- Shoulder trim for the left side of a toy robot; it hides a beam and rounds off the outline.
- Datum: on the beam's outer face at the upper pin; x outward, y back, z up.
- The beam is 5.9 wide and upright as far as z 18, where it bends back by 45°. Two 4 mm split pins come out of it along x at y 0, z 0 and z -6.
- The pins have 4.8 mm collars, 0.6 into the trim, and 4.6 mm barbs that open between x 5.15 and 6.
- The trim sways with the upper body, 14° each way about an axis along y at x -39, z -6. The arm does not: it starts behind y 21, and its front part, at z -15 to 3, lies outside x 18, or 17 ahead of y 3.
- Load: handling, up to 19 N on each pin when pulled off.
- It should be light and cannot be painted.
- 60,000 a year, indoors.

The trim carries nothing, so it is a thin white ABS shell: 1.6 mm thick, thinning to 1.3 at the front edge, 42 mm high and 21.5 mm from front to rear. Its outer face is an arc that grows from 4.5 mm off the beam at the front to 11.3 mm at the rear. That leaves 4.5 mm to the arm behind it and, at the end of the sway, about 3 mm to the arm's front part.

The pins reach only 6 mm out, while the skin lies further away. I sink a rounded recess into the outer face with its floor at x 5.95. There the holes have the normal length, with a step where the barbs open. Behind the floor two joined bosses stand on the beam.

Ribs along the rear and lower edges stiffen the shell, with a short one, 5 mm high, at the foot of the front edge, which is plain skin above it; the front and lower ones reach the beam's plane. All of it draws along x, so two mould halves with a curved parting form the piece without slides.

The model, in build123d:

```python
"""Left fairing. Origin on the bent beam's face, at the upper pin."""

import math
from functools import cache
from build123d import *

GRID = 6
EASE = 0.05  # each face lies this far inside its grid plane
HOLE, STEP, STEP_DEEP, STEP_SLOPE = 4, 5, 0.8, 0.2  # pin hole with a step at each end
SEAT = EASE + STEP_DEEP  # from the grid plane to a step's floor
DRAFT, ROUND_DRAFT, UNDRAFTED = 0.5, 1, 3  # walls deeper than 3 lean by half a degree, round ones by one
FAIRING_ARC, FAIRING_WALL = [(4.5, -5), (9.3, 5), (11.3, 16.5)], 1.6
CUT = Mode.SUBTRACT
PLANES = {"x": (Plane.YZ, 1), "y": (Plane.XZ, -1), "z": (Plane.XY, 1)}


def rect(u, v, r=0):
    with BuildSketch() as sketch:
        with Locations((sum(u) / 2, sum(v) / 2)):
            Rectangle(abs(u[1] - u[0]), abs(v[1] - v[0]))
        if r:
            fillet(sketch.vertices(), r)
    return sketch.sketch


def discs(d, *centres):
    with BuildSketch() as sketch:
        with Locations(*(centres or [(0, 0)])):
            Circle(d / 2)
    return sketch.sketch


def outline(points, r=0):
    clockwise = sum(a[0] * b[1] - a[1] * b[0] for a, b in zip(points, points[1:] + points[:1])) < 0
    with BuildSketch() as sketch:
        Polygon(*(points[::-1] if clockwise else points), align=None)
        if r:
            fillet(sketch.vertices(), r)
    return sketch.sketch


def pad(sketch, axis, start, end, mode=Mode.ADD, draft=None):
    """Extrudes a sketch along x, y or z, with draft from start to end."""
    plane, sense = PLANES[axis]
    depth = abs(end - start)
    if draft is None:
        round_walled = sum(edge.length * (1 if edge.geom_type == GeomType.CIRCLE else -1) for edge in sketch.edges()) > 0
        draft = (ROUND_DRAFT if round_walled else DRAFT) * (depth > UNDRAFTED)
    way = math.copysign(1, (end - start) * sense)
    solids = extrude(sketch, depth, dir=(0, 0, way), mode=Mode.PRIVATE).solids()
    if draft:
        solids = [s.draft([f for f in s.faces() if abs(f.normal_at().Z) < 0.5], Plane((0, 0, 0), z_dir=(0, 0, way)), draft) for s in solids]
    add([plane.offset(start * sense).location * s for s in solids], mode=mode)


def pocket(sketch, axis, mouth, floor, draft=None):
    pad(sketch, axis, mouth, floor, CUT, draft)


def turned(points, mode=Mode.ADD):
    """Revolves (radius, z) points about z."""
    revolve(Plane.XZ * outline(points), Axis.Z, mode=mode)


def facing(origin, z, x=None):
    return Plane(origin, x_dir=x, z_dir=z).location


def repeat(feature, places, mode=Mode.ADD):
    with Locations(*places):
        add(feature, mode=mode)


@cache
def pin_hole(long=GRID, far_step=True, taper=0):
    """The kit's pin hole, from a grid plane at z = 0."""
    near = [(0, 0), (STEP / 2, 0), (STEP / 2, SEAT - STEP_SLOPE), (HOLE / 2 + taper, SEAT)]
    far = [(r, long - z) for r, z in near[::-1]] if far_step else [(HOLE / 2, long), (0, long)]
    with BuildPart() as hole:
        turned(near + far)
    return hole.part


def under_fairing(inset=0):
    """In x and y: all that lies inside the fairing's outer face."""
    arc = [(x - inset, y) for x, y in FAIRING_ARC]
    with BuildSketch() as plan:
        with BuildLine():
            ThreePointArc(*arc)
            Polyline(arc[2], (arc[2][0], 40), (-40, 40), (-40, -40), (arc[0][0], -40), arc[0])
        make_face()
    return plan.sketch


front, rear, low, top = FAIRING_ARC[0][1], FAIRING_ARC[2][1], -15, 27
with BuildSketch() as side:
    with BuildLine():
        Polyline((front, 16.5), (front, low), (rear - 2, low), (rear - 2, 0), (rear, 4), (rear, 18), (rear - 2, 20), (rear - 2, top), (9.5, top))
        ThreePointArc((9.5, top), (2, 20.3), (front, 16.5))
    make_face()
with BuildPart() as fairing:
    pad(side.sketch, "x", 0, 2 * GRID, draft=0)
    pad(under_fairing(FAIRING_WALL), "z", low, top, CUT, 0)
    pad(rect((-4.2, 8.6), (-10.4, 4.4), 4), "x", 2 * GRID, 4.6)
    pad(rect((-4, rear - 2.6), (low + 0.2, low + 1.8)), "x", 2 * GRID, EASE)
    pad(rect((-4.4, -3), (low + 0.4, -9.6)), "x", 2 * GRID, EASE)
    pad(rect((rear - 4.4, rear - 3), (low + 0.4, top - 1)), "x", 2 * GRID, GRID)
    pad(under_fairing(), "z", low, top, Mode.INTERSECT, 0)
    for z in (0, -GRID):
        pad(discs(GRID + 0.2, (0, z)), "x", 5, EASE)
    pocket(rect((-3.9, 7.6), (-9.7, 3.7), 3.5), "x", 2 * GRID, GRID - EASE, 6)
    repeat(pin_hole(), [facing((0, 0, z), (1, 0, 0)) for z in (0, -GRID)], CUT)

result = fairing.part
```
